- Keeps fingers off eight live terminals (310 V) on the front of a servo drive, and swings open by hand for wiring. The fitter should see the screws through it.
- Recess: 79 high and 27 wide, open at its left edge, where the wires leave; at the hinge it is 6.5 deep. Depths are from the drive's front.
- Hinge line: upright, 23.7 from the left edge, 3 deep. Round seats of 3.7, 1.8 long, lie beyond both ends of the recess, behind sprung necks of 3.3.
- The terminal block's ribs begin 1.5 deep; the clamping faces lie at 13.5 and take crimp lugs.
- To keep it shut: a small notch in each end wall, at a depth of 5.8 and about 0.25 high.
- It must open past 90°.
- 10,000 a year.

It must be clear, tough and slow to burn, which points to smoked polycarbonate, V0, injection moulded with hinge and catches in one piece.

The plate is 1.5 thick and shuts onto the block's ribs. It is 78.4 long, 0.3 short of the recess at each end. On the left it turns inward to a depth of 7. That leaves 6.5 mm to the clamping faces: room for lugs, but not for a finger.

The 3.5 mm pins are 0.2 wider than the necks, so they snap in and stay.

Each catch sits on a finger 1.2 thick, cut free by a 1 mm slit. It bends about 0.25 at 4.3 from its root: 1.5 × 1.2 × 0.25 / 4.3² = 2.4% strain, acceptable for a guard that is opened now and then. A gentle ramp lets it shut easily, and one of 45° holds it.

The model, in CadQuery:

```python
"""Terminal guard."""

import math

import cadquery as cq

BAY_H = 79
LID_T, LID_RETURN, LID_PLAY = 1.5, 7, 0.3
LID_LEAN = 0.3  # the guard's return leans 3 degrees, so that the mould's halves shut beside it
HINGE_X, HINGE_Y, HINGE_PIN, HINGE_L, HINGE_CHEEK = 23.7, 3, 3.5, 1.8, 3
CATCH_AT = 5.8
CATCH_H = 0.15
CATCH_RAMP = 1.2
FINGER_T, FINGER_SLIT = 1.2, 1  # each catch stands on a springy finger


def catch_section(x, root, tip, middle=0):
    """The pair of ramped detents, above and below the terminal bay's middle."""
    ramps = ((CATCH_AT - (tip - root), root), (CATCH_AT, tip), (CATCH_AT + CATCH_RAMP, root))
    points = [*[(y, middle + z) for y, z in ramps], *[(y, middle - z) for y, z in reversed(ramps)]]
    return cq.Workplane("YZ", origin=(x, 0, 0)).polyline(points).close()


def rim_middle(r):
    """The middle of the hinge rim's quarter arc of radius r."""
    return HINGE_X + r * math.sqrt(0.5), HINGE_Y - r * math.sqrt(0.5)


RETURN_OUTSIDE, RETURN_INSIDE = ([(x + LID_LEAN, LID_T), (x, LID_RETURN)] for x in (0, LID_T))  # the guard's return, from root to rim

long = BAY_H - 2 * LID_PLAY
guard = (
    cq.Workplane("XY", origin=(0, 0, -long / 2))
    .moveTo(HINGE_X + HINGE_Y, HINGE_Y)
    .threePointArc(rim_middle(HINGE_Y), (HINGE_X, 0))
    .lineTo(0.8, 0)
    .lineTo(*RETURN_OUTSIDE[0])
    .lineTo(*RETURN_OUTSIDE[1])
    .lineTo(*RETURN_INSIDE[1])
    .lineTo(*RETURN_INSIDE[0])
    .lineTo(HINGE_X, LID_T)
    .threePointArc(rim_middle(HINGE_Y - LID_T), (HINGE_X + HINGE_Y - LID_T, HINGE_Y))
    .close()
    .extrude(long)
    .edges("|Z")
    .edges(cq.selectors.NearestToPointSelector((*RETURN_INSIDE[0], 0)))
    .fillet(LID_T / 2)
)

for side in (-1, 1):
    end = cq.Workplane("XY", origin=(HINGE_X, HINGE_Y, side * (long / 2 - HINGE_CHEEK)))
    cheek = end.center(0, -(HINGE_Y - LID_T) / 2).rect(HINGE_PIN, HINGE_Y - LID_T).extrude(side * HINGE_CHEEK)
    pin = end.circle(HINGE_PIN / 2).extrude(side * (HINGE_CHEEK + HINGE_L))
    guard = guard.union(cheek).union(pin)

guard = guard.union(catch_section(0.15, long / 2, BAY_H / 2 + CATCH_H).extrude(LID_T - 0.45))

slits = (
    cq.Workplane("ZX", origin=(0, LID_T, 0))
    .rarray(long - 2 * FINGER_T - FINGER_SLIT, 1, 2, 1)
    .rect(FINGER_SLIT, 4 * LID_T)
    .extrude(LID_RETURN, taper=-1)
)
guard = guard.cut(slits)

result = guard
```
